- Goes under the heads of twelve M8 screws, class 12.9, which clamp an aluminium robot arm to its elbow reducer.
- Datum: the joint's axis. The screws stand on a 104 mm circle, the first at 15°; their heads are 13 mm across.
- Each screw pulls with about 30 kN.
- The arm is cast A356, which yields at 185 MPa; its screw holes are 9 mm.
- The milled seat in the arm runs from 83 to 123.5 mm in diameter.
- The joint passes up to 1,000 N m, in both directions.
- Inside a closed arm, dry.
- 300 a year.

A bare screw head bears on π/4 x (13² - 9²) = 69 mm² of aluminium. At 30 kN that is 434 MPa, more than twice the yield, so the heads would sink in and the joint would slacken.

Through 4 mm of steel the force spreads at about 45° to a circle of 21 mm, which the ring's width of 18 mm trims at both sides. That leaves about 260 mm² and 115 MPa. With 2 mm it would be 184 MPa, right at the yield.

The steel has to bear the 434 MPa itself, which rules out mild steel; wear plate of 450 HB bears it easily. One ring for all twelve screws can't turn with a head and is quicker to fit than loose washers. It is 122 mm outside and 86 inside, with twelve 9 mm holes, laser-cut from plate, deburred and blackened.

CAD program (CadQuery, mm):

```python
"""Washer ring 3."""

import cadquery as cq

WASHER_3 = (122, 86, 4)
CARRIER_SCREWS = (104, 12, 8)  # circle, count, size
CLEAR = {3: 3.4, 4: 4.5, 5: 5.5, 6: 6.6, 8: 9, 10: 11, 12: 13.5, 16: 17.5}

outside, bore, t = WASHER_3
pcd, count, m = CARRIER_SCREWS

washer = (
    cq.Workplane("XY")
    .circle(outside / 2)
    .circle(bore / 2)
    .extrude(t)
    .faces(">Z")
    .workplane(origin=(0, 0, t))
    .polarArray(pcd / 2, 180 / count, 360, count)
    .hole(CLEAR[m])
)

result = washer
```
